Left half of a 90 mm ball-shaped camera head that nods up by 45° on a neck. Datum: ball centre; x out to the left, y ahead, z up.

- Right half: joins at x = 0, with a 0.95 mm lip at the back.
- Neck: 11 mm post on y −8; its 7 mm trunnion, x 5.5 to 10.5, z 0, carries up to 80 N. Both ends of the nod must withstand 1 N m.
- Inner bracket: screw bosses ending at x 6, at (y, z) (2.5, 4.5) and (0.8, −20.5).
- Visor, ahead of (60, 36.6), (17.3, 23.7), (23.4, −1), (14, −33), (60, −41.5); crown, above (−60, 36), (−2, 33), (22.6, 25.3). Their inner hooks, 16 high at z 0 and 14 long at y −5, need holding.
- Camera unit: 10 × 1.6 mm tab to x 39, at (14.4, 0.3), leaning 15°.
- Microphone: 6 × 2.7 mm, at (2.4, −6).
- Ear cap: pegs at (0, 10.5), (±9, −16).
- Torso roof at z −39.5, with a 40 mm well round the neck, its floor at z −42.6; the neck's foot in it is 14.4 mm across.

The two halves close sideways over everything inside, so every seat in this one faces the seam and is formed along x. It is an ABS moulding with a 2 mm wall.

A long boss with a 7.3 mm bore and a lead-in finds the trunnion. A slot 15 mm wide lets the neck pass. Its front end stops the head when level, and a 1.2 mm web, 28 mm from the axis, stops it at 45°. There 1 N m is 36 N, which runs along the web into the wall.

Pairs of ribs close on the sides of the visor's and crown's hooks with 0.15 mm of play on each side, and a funnelled pocket catches the camera's tab. They keep these parts in place while the head is closed.

Two 7 mm tubes meet the bracket's bosses. Their screw heads are sunk from outside, where the ear cap hides them. The underside is flat at z −37.6, which leaves 1.9 mm over the torso while the head is level. As it nods, the back edge of the underside dips to z −41.0 inside the torso's well, 1.6 mm over the floor there.

The model, in CadQuery:

```python
"""Helmet left. It is modelled on +x, as in the brief, and mirrored at the end: the result lies on -x, with x to the right."""

import math
import cadquery as cq

X, Y, Z = cq.Vector(1, 0, 0), cq.Vector(0, 1, 0), cq.Vector(0, 0, 1)
FAR = 140  # reach of a cut that goes through everything
WALL = 2.0
DRAFT = 0.6
SEAM, PLAY, LEAD_IN = 0.1, 0.2, 0.4  # gap at a seam; room in a running or locating fit; chamfer where one piece enters another
LIP, LIP_HIGH, RIB = 0.95, 1.2, 1.2
CLEAR = 2.5
HEAD_ROOM = 4.6
TUBE = 7.0
SCREW_FLOOR = 1.6
TILT_RANGE = 45
HELMET_Y, HELMET_R, CROWN_R, CHIN_Z = 8, 45, 45.5, -37.6
CHIN_R, CHIN_FLARE, CHIN_HIGH = 25.7, 30, 3  # the collar round its flat underside
SEAM_PLANE = cq.Plane(origin=(0, 0, 0), xDir=(-0.03, 1, 0), normal=(1, 0.03, 0.015))  # side view, leaning for draft
VISOR_EDGE = [(60, 36.6, 0), (17.3, 23.7, 4), (23.4, -1, 50), (14, -33, 5), (60, -41.5, 0)]  # y, z, radius
CROWN_EDGE = [(-60, 36, 0), (-2, 33, 90), (22.6, 25.3, 0), VISOR_EDGE[0], (60, 60, 0), (-60, 60, 0)]
BAND_WIDE, BAND_DEEP, BAND_PLANE = 1.1, 0.3, cq.Plane(origin=(0, 0, 0), xDir=(0, 1, 0), normal=(1, 0, -0.01))  # the sunk band under the crown; its edge leans the other way
VISOR_HOOK_WIDE = 16
CROWN_HOOK_Y = (-12, 2)
CROWN_GUIDE, VISOR_GUIDE, GUIDE_HIGH = (22, 31), (32.5, 21.8), 5  # tips of the ribs beside the hooks: x and z; x and y
SLOT_WIDE, SLOT_ANGLE, SLOT_RIM, SLOT_RIM_PROUD = 15, 52, 1.8, 0.4
GRILLE_Z = -6
GRILLE_PITCH = 2.4
EAR_PEGS = [(0, 10.5), (9, -16), (-9, -16)]
EAR_PEG_D = 2.0
EAR_PEG_LONG = 2.4
HELMET_SCREWS, HELMET_TUBE_X = [(2.5, 4.5), (0.8, -20.5)], -6  # under the left ear
MIC_AT, MIC_X, MIC_D, MIC_LONG, MIC_HOLE = (GRILLE_PITCH, GRILLE_Z), -41, 6, 2.7, 2  # behind a hole of the grille
CAMERA_DIP = 15  # the chin stops level, so the lens is set to look down: it aims from 15 degrees below level to 30 above
MASK_BACK = 13
TAB_X, TAB_Z, TAB_HIGH, TAB_THICK, POCKET_X, FUNNEL_LONG, FUNNEL_ANGLE = 39, 4, 10, 1.6, 33, 2.5, 30
NECK_D = 11
HUB_HALF = 5.5
TRUNNION_D = 7
TILT_STOP_R = 28
GUIDE_PLAY = 0.15


def pin(tip, way, d, length, draft=DRAFT):
    """A round boss or core pin, d across at its tip, that widens along way by its draft."""
    tip, root = cq.Vector(tip), d / 2 + length * math.tan(math.radians(draft))
    return cq.Solid.makeCone(d / 2, root, length, tip, way) if draft else cq.Solid.makeCylinder(d / 2, length, tip, way)


def rib(tip, way, across, wide, thick, length, draft=DRAFT):
    """A rib, wide (along across) by thick at its tip, that widens along way by its draft."""
    across, more = cq.Vector(across).normalized(), length * math.tan(math.radians(draft))
    up = across.cross(way)
    plane = cq.Plane(cq.Vector(tip) - across * (wide / 2) - up * (thick / 2), across, up)
    return cq.Solid.makeWedge(wide, length, thick, -more, -more, wide + more, thick + more).moved(plane.location)


def outline(corners):
    """A face through corners (u, v, radius)."""
    face = cq.Face.makeFromWires(cq.Wire.makePolygon([cq.Vector(u, v, 0) for u, v, _ in corners], close=True))
    for u, v, radius in corners:
        if radius:
            corner = min(face.Vertices(), key=lambda vertex: (vertex.Center() - cq.Vector(u, v, 0)).Length)
            face = face.fillet2D(radius, [corner])
    return face


def ball(radius):
    """A sphere with its poles on x and its seam in front, clear of the helmet's cuts."""
    return cq.Workplane("YZ").sphere(radius)


def helmet_body(wall):
    """The ball, cut flat below with the right half's draft, wall inside its skin."""
    body = ball(HELMET_R - wall)
    if not wall:
        body = body.union(pin((0, 0, CHIN_Z), Z, 2 * CHIN_R, CHIN_HIGH, CHIN_FLARE))
    lean = math.tan(math.radians(1))
    underside = cq.Plane(origin=(0, 0, CHIN_Z + wall), xDir=(1, 0, lean), normal=(-lean, 0, 1))
    return body.cut(cq.Workplane(underside).rect(2 * FAR, 2 * FAR).extrude(-FAR))


def zone(edge, gap, plane=SEAM_PLANE):
    """The right side of the room that visor or crown takes: its edge in side view, widened by gap."""
    start, end = -5, CROWN_R + 2
    wire = outline(edge).outerWire().offset2D(gap, "intersection")[0]
    prism = cq.Solid.extrudeLinear(wire, [], cq.Vector(0, 0, end - start))
    return cq.Workplane(obj=prism.moved(plane.location * cq.Location(cq.Vector(0, 0, start))))


def neck_slot(wide):
    """The room that the neck sweeps in the helmet's underside and back; its front end is the stop with the chin down."""
    pivot, back = cq.Vector(0, -HELMET_Y, 0), cq.Vector(0, -math.sin(math.radians(SLOT_ANGLE)), -math.cos(math.radians(SLOT_ANGLE)))
    front, near, far = pivot - Y * ((SLOT_WIDE - NECK_D) / 2 - 0.03), 30, 60
    corners = (pivot + back * near, pivot + back * far, front - Z * far, front - Z * near)
    slot = cq.Workplane("YZ").polyline([(p.y, p.z) for p in corners]).close().extrude(wide / 2, both=True)
    for start, way in ((front, Z * -1), (pivot, back)):
        slot = slot.union(pin(start + way * near, way, wide, far - near, 0))
    return slot


def tilt_stop():
    """A web in the back of the helmet, whose edge meets the neck at the top of the nod."""
    turn = math.radians(TILT_RANGE)
    down, back = cq.Vector(0, -math.sin(turn), -math.cos(turn)), cq.Vector(0, -math.cos(turn), math.sin(turn))
    return rib(Y * -HELMET_Y + down * TILT_STOP_R + back * (NECK_D / 2 + 0.03 + HELMET_R / 4), X, back, HELMET_R / 2, RIB, HELMET_R)


def ear_peg_tip(y, z):
    return cq.Vector(math.sqrt(HELMET_R**2 - y * y - z * z) - EAR_PEG_LONG, y, z)


def dipped(x, y, z):
    """A point or way of the camera unit, in the helmet."""
    dip = math.radians(CAMERA_DIP)
    return cq.Vector(x, y * math.cos(dip) + z * math.sin(dip), z * math.cos(dip) - y * math.sin(dip))


def round_tab(x, way, more, length, draft=DRAFT):
    """The section of the camera carrier's tab, larger by more, drawn along way from x."""
    return rib(dipped(x, MASK_BACK + TAB_THICK / 2, TAB_Z), way, dipped(0, 0, 1), TAB_HIGH + more, TAB_THICK + more, length, draft)


def hook_guide(tip, across, wide):
    """Two ribs with a lead-in, which close in on the sides of a hook and keep crown or visor from sliding."""
    gap, lead = wide + 2 * GUIDE_PLAY, 1.5
    return (
        cq.Workplane(obj=rib(tip, X, across, gap + 2 * RIB, GUIDE_HIGH, HELMET_R / 3))
        .cut(rib(tip, X, across, gap, 2 * GUIDE_HIGH, HELMET_R / 3, -DRAFT))
        .cut(rib(cq.Vector(tip) + X * lead, X * -1, across, gap - SEAM, 2 * GUIDE_HIGH, lead, 25))
    )


def helmet_half(fittings, holes):
    """A half of the helmet, lying on +x, with the fittings that stand in it."""
    room = (
        helmet_body(WALL)
        .cut(round_tab(POCKET_X, X, 2 * WALL, HELMET_R - POCKET_X))
        .cut(hook_guide((CROWN_GUIDE[0], sum(CROWN_HOOK_Y) / 2, CROWN_GUIDE[1]), Y, CROWN_HOOK_Y[1] - CROWN_HOOK_Y[0]))
        .cut(hook_guide((*VISOR_GUIDE, 0), Z, VISOR_HOOK_WIDE))
    )
    for fitting in (tilt_stop(), *fittings):
        room = room.cut(fitting)

    rim = (
        ball(HELMET_R + SLOT_RIM_PROUD)
        .intersect(neck_slot(SLOT_WIDE + 2 * SLOT_RIM))
        .intersect(
            cq.Workplane("XY")
            .box(4 * FAR, FAR - HELMET_Y, -CHIN_Z - 3, centered=(True, False, False))
            .translate((0, -FAR, CHIN_Z + 3))
        )
    )
    band = zone(CROWN_EDGE, BAND_WIDE, BAND_PLANE).cut(ball(HELMET_R - BAND_DEEP))
    groove = (
        cq.Workplane("YZ")
        .circle(HELMET_R - WALL + LIP + 0.15)
        .circle(HELMET_R - WALL - 0.5)
        .extrude(LIP_HIGH + PLAY)
        .intersect(cq.Workplane("YZ", origin=(0, -HELMET_R, 0)).box(HELMET_R, -2 * (CHIN_Z + 2 * WALL), HELMET_R))
    )

    half = (
        helmet_body(0)
        .union(rim)
        .cut(room)
        .intersect(cq.Workplane("YZ").rect(2 * FAR, 2 * FAR).extrude(FAR))
        .cut(groove)
    )
    for opening in (zone(VISOR_EDGE, SEAM), zone(CROWN_EDGE, SEAM), band, neck_slot(SLOT_WIDE)):
        half = half.cut(opening)
    half = half.cut(round_tab(TAB_X + PLAY, X * -1, SEAM, TAB_X - POCKET_X + 1))  # pocket for the camera carrier, and its funnel
    half = half.cut(round_tab(POCKET_X + FUNNEL_LONG, X * -1, SEAM, FUNNEL_LONG, FUNNEL_ANGLE))
    for y, z in EAR_PEGS:
        half = half.cut(pin(ear_peg_tip(y, z) - X * WALL, X, EAR_PEG_D, 3 * WALL, 0))
    for hole in holes:
        half = half.cut(hole)
    return half


journal, mic = cq.Vector(HUB_HALF + PLAY, -HELMET_Y, 0), cq.Vector(-MIC_X, *MIC_AT)
tubes = [cq.Vector(-HELMET_TUBE_X, y, z) for y, z in HELMET_SCREWS]
fittings = [pin(journal, X, TRUNNION_D + 0.3 + 2 * RIB, HELMET_R), pin(mic - X * MIC_LONG, X, MIC_D + 2 * RIB, HELMET_R), *(pin(tube, X, TUBE, HELMET_R) for tube in tubes)]
holes = [pin(journal, X, TRUNNION_D + 0.3, HELMET_R - WALL - journal.x - 2, -DRAFT), pin(mic, X * -1, MIC_D + SEAM, MIC_LONG, 0), pin(mic, X, MIC_HOLE, HELMET_R, 0)]
holes += [pin(journal + X * LEAD_IN, X * -1, TRUNNION_D + PLAY, LEAD_IN, 45)]
holes += [hole for tube in tubes for hole in (pin(tube, X, CLEAR, 2 * SCREW_FLOOR, 0), pin(tube + X * SCREW_FLOOR, X, HEAD_ROOM, HELMET_R))]

result = helmet_half(fittings, holes).mirror("YZ")
```
